Needed: the driven belt pulley on a wrist reducer's hollow input shaft. Measure down from the reducer's seat. Its body ends at 18 mm and its 14 mm shaft at 26 mm, with a flat 0.5 mm deep. The shaft's bore is 10 mm, and an 8 mm cable sleeve, which turns slowly with the wrist, runs through it and on through the pulley. A plate closes the space at 40.5 mm; round about there is a 42 mm bore.

The belt is HTD 3M, 9 mm wide, with its middle at 31.25 mm. The pulley has 30 teeth, against 20 on the motor's pulley, which has flanges. Reducer and pulley are lowered together into the belt's loop, which is then slack. Peak 0.14 N m at up to 4,000 rpm; 24 a year.

The pulley must drop into a belt loop that already lies there, so it has no flanges. The motor's flanged pulley keeps the belt in line.

Thirty teeth at 3 mm pitch give 27.8 mm outside. The toothed part is 10.5 mm long, from 26 to 36.5 mm below the seat. That centres the 9 mm belt and leaves 4 mm to the plate.

Above it a 23 mm hub slips over the shaft for 7.5 mm and ends 0.5 mm short of the reducer's body. One M3 set screw in the hub bears on the flat. The hub's wall is 4.5 mm, so a 4 mm screw lies below the surface. At 0.14 N m the belt pulls only about 10 N.

Below the shaft's end the bore narrows to 10 mm, like the shaft's own, and clears the sleeve by 1 mm all round.

It is turned from 6061-T6, bore and outside together so that it runs true, then grooved on the mill. Aluminium keeps the inertia low.

The model, in build123d:

```python
"""Pitch pulley. Drawn on its reducer, whose seat is z = 0."""

import math
from build123d import *

REDUCERS = {
    20: dict(od=95, ft=8, pcd=84, n=12, m=3, body=74, depth=25.5, out=19, low=32.5, bore=21, shaft=26, outd=62, opcd=46, on=8, om=4, deep=6, ind=34, ipcd=26),
    17: dict(od=84, ft=7, pcd=74, n=12, m=3, body=64, depth=28.5, out=20, low=35.5, bore=19, shaft=24, outd=54, opcd=40, on=12, om=3, deep=4.5, ind=32, ipcd=25.5),
    11: dict(od=58, ft=5, pcd=50, n=4, m=2.5, body=42, depth=18, out=15, low=26, bore=10, shaft=14, outd=35, opcd=26, on=4, om=2.5, deep=5, ind=14, ipcd=0)}
BELT_PITCH = 3
BELT_LAND = 0.38
GROOVE_SUNK = 0.3
PITCH_TEETH = 30
HUB_SCREW_DROP = 4.2
CUT = Mode.SUBTRACT
DOWN = (Align.CENTER, Align.CENTER, Align.MAX)
X, Y, Z = Vector(1, 0, 0), Vector(0, 1, 0), Vector(0, 0, 1)


def on(origin, z=Z, x=None):
    """A place whose z axis points along z."""
    z = Vector(z)
    return Location(Plane(origin, x_dir=x or (Y if abs(z.X) > 0.9 else X - z * z.X), z_dir=z))


def holes(places, d, depth, z=0):
    """Holes that go down from points (x, y) at height z, or from places."""
    with Locations(*[p if isinstance(p, Location) else Pos(*p, z) for p in places]):
        Cylinder(d / 2, depth, align=DOWN, mode=CUT)


def spun(points, edge=0.5):
    """The half section of a turned piece from (radius, z), counter-clockwise, with its outer corners chamfered."""
    outline = []
    for a, b, c in zip(points[-1:] + points[:-1], points, points[1:] + points[:1]):
        back, ahead = Vector(*a) - Vector(*b), Vector(*c) - Vector(*b)
        square = ahead.normalized().cross(back.normalized()).Z > 0.99
        if edge and square and b[0] > 0 and min(back.length, ahead.length) > 2.5 * edge:
            outline += [Vector(*b) + back.normalized() * edge, Vector(*b) + ahead.normalized() * edge]
        else:
            outline.append(Vector(*b))
    with BuildSketch(Plane.XZ) as section:
        Polygon(*[(p.X, p.Y) for p in outline], align=None)
    return section.sketch


def pitch_radius(teeth):
    return teeth * BELT_PITCH / math.tau


def pulley_r(teeth):
    return pitch_radius(teeth) - BELT_LAND - 0.02


def grooves(teeth, z0, z1):
    with BuildSketch(Plane.XY.offset(z0)) as gaps:
        with PolarLocations(pulley_r(teeth) - GROOVE_SUNK + 0.5, teeth):
            SlotCenterToCenter(1, 2)
    extrude(gaps.sketch, amount=z1 - z0, mode=CUT)


s, r = REDUCERS[11], pulley_r(PITCH_TEETH)
top = -s["depth"] - 0.5
with BuildPart() as pulley:
    revolve(spun([(s["bore"] / 2, top - 18), (r, top - 18), (r, -s["low"]), (11.5, -s["low"]), (11.5, top), (s["shaft"] / 2 + 0.01, top), (s["shaft"] / 2 + 0.01, -s["low"]), (s["bore"] / 2, -s["low"])], 0.3))
    grooves(PITCH_TEETH, top - 18, -s["low"])
    holes([on((11.5, 0, -s["depth"] - HUB_SCREW_DROP), X)], 3, 8)

result = pulley.part
```
